- The stationary friction face of a spring-applied holding brake; 20,000 a year.
- Datum: the friction plane and the shaft's axis.
- Friction disc: lining from 43 to 54 mm across. Its central boss, 32 mm across, reaches 3 mm past the plane and turns.
- Three spacers, 6 mm across, stand on the same plane at radius 30.5, at 30°, 150° and 270°. M3 screws run through them into the magnet body.
- Three M4 housing screws pass at radius 32, at 60°, 180° and 300°. Two 1.2 mm coil wires pass at 90°, centred at radius 31.2 and 33.6.
- Room: 72 mm across; wires lie 4.7 mm beyond the plane.
- Load: 240 N from the springs and 2.0 N m of braking torque. Dry, with lining dust, up to 120 °C.

Lining and spacers bear on one plane, so the brake's air gap depends on how flat that plane is. A stamped DC01 plate, ground on this face and phosphated against rust, gives it.

The plate is 3.8 mm thick and leaves 0.9 mm to the wires, which is too little for a screw head. The three M3 holes are therefore countersunk from the far side. The torque puts 2.0 / 0.0305 / 3 = 22 N on each screw place.

The outside is 70 mm. The bore is 35 mm, which clears the turning boss by 1.5 mm and stays inside the lining's 43 mm. Housing screws and coil wires pass through open notches in the rim, 5.6 and 6 mm wide. Their floors lie at radius 29.2 and 30, outside the lining's edge at 27, so the friction ring is unbroken.

CAD program (OpenSCAD, mm):

```openscad
// Fixed plate. z = 0 is the countersunk far face; the friction plane is at z = 3.8 and looks along +z.
// Angles run anticlockwise as one looks at the friction face.

$fn = 96;

M3_CLEAR = 3.4;
M3_SINK = 6.8;
STUD_R = 32;
STUD_ANGLE = 60;
BRAKE_D = 70;
PLATE_T = 3.8;
PLATE_ID = 35;
POST_R = 30.5;
GUIDE_ANGLE = 30;
SCALLOP_W = 5.6;
LEAD_NOTCH_W = 6;
LEAD_NOTCH_R = 33;
eps = 0.01;

// Notches in the rim, as [radius, angle, width]: for the housing's screws and the coil's wires.
// There are none for the spacers, as they stand on the plate.
brake_notches = [
    for (k = [0:2]) [STUD_R, STUD_ANGLE + 120 * k, SCALLOP_W],
    [LEAD_NOTCH_R, 90, LEAD_NOTCH_W]
];

module brake_face(bore, notches) {
    difference() {
        circle(d = BRAKE_D, $fn = 360);
        circle(d = bore, $fn = 360);
        for (n = notches)
            rotate(n[1])
                hull()
                    for (x = [n[0], n[0] + 10])
                        translate([x, 0])
                            circle(d = n[2]);
    }
}

// M3 clearance hole, countersunk at 90 degrees from z = 0
module countersunk_hole() {
    translate([0, 0, -eps]) {
        cylinder(d = M3_CLEAR, h = PLATE_T + 2 * eps);
        cylinder(r1 = M3_SINK / 2 + eps, r2 = M3_CLEAR / 2,
                 h = (M3_SINK - M3_CLEAR) / 2 + eps);
    }
}

difference() {
    linear_extrude(PLATE_T)
        brake_face(PLATE_ID, brake_notches);
    for (k = [0:2])
        rotate(GUIDE_ANGLE + 120 * k)
            translate([POST_R, 0, 0])
                countersunk_hole();
}
```
